Job: hold a track roller in the fork of a lever that follows a cam, in a machine making 763 nails a minute.

The roller's inner ring is 25 mm wide with a 20 mm bore. The fork has two cheeks, each 6 mm thick, standing 25.2 mm apart and 37.2 over their outsides, with 20 mm holes in line. The inner ring must not turn or shift, so both cheeks have to be drawn up tight against it. For that there is an M8 × 16 hexagon bolt with a hardened washer, 23 mm across and 4 thick, put in from one side only.

The lever grips with 15 kN and works against a 1.5 kN spring, both 29 mm from its pivot. The roller acts at 123 mm, so it carries 16.5 × 29 / 123 = 3.9 kN. Oil runs over the fork. Plan for 120 a year.

The pin's length does the clamping. Under its head it measures 36.4 mm, 0.8 less than the fork's width, so the washer bears on the cheek and never on the pin. The bolt can then close the 0.2 mm of play and hold the inner ring fast.

Since the ring doesn't turn on it, the pin sees no wear and needs no hardening. I turn it from C45 bar. The shank is 19.98 mm, so it slides into the 20 mm holes by hand.

A 24 mm head, 3 mm thick, bears on the first cheek. The other end has an M8 thread 14 mm deep, of which the bolt uses 16 - 4 - 0.8 = 11.2 mm.

The weakest section lies in the second cheek, where the thread hollows the pin. Half the load there gives 1,950 / 263 mm² = 7 N/mm² in shear, which is very little for C45.

The part in OpenSCAD (millimetres):

```openscad
// Grip roller pin.

$fn = 96;

SLIP = 0.02;  // the pin's clearance in its holes, on the diameter
PITCH = 1.25;  // M8
GRIP_ROLLER_BORE = 20;
ROLLER_PIN_SHORT = 0.8;
ROLLER_PIN_THREAD = 14;
GRIP_FORK_W = 37.2;
eps = 0.01;

d = GRIP_ROLLER_BORE;
fork = GRIP_FORK_W;

r = (d - SLIP) / 2;
end = fork - ROLLER_PIN_SHORT;

// A blind thread down from z = 0; the core hole goes three pitches further.
module tapped(d, depth) {
    core = round((d - PITCH) * 10) / 10;
    translate([0, 0, -depth])
        cylinder(d = d, h = depth + eps);
    translate([0, 0, -depth - 3 * PITCH])
        cylinder(d = core, h = depth + 3 * PITCH);
}

difference() {
    rotate_extrude()
        polygon([
            [0, -3], [d / 2 + 1.5, -3], [d / 2 + 2, -2.5], [d / 2 + 2, 0],
            [r, 0], [r, end - 0.5], [r - 0.5, end], [0, end]
        ]);
    translate([0, 0, end])
        tapped(8, ROLLER_PIN_THREAD);
}
```
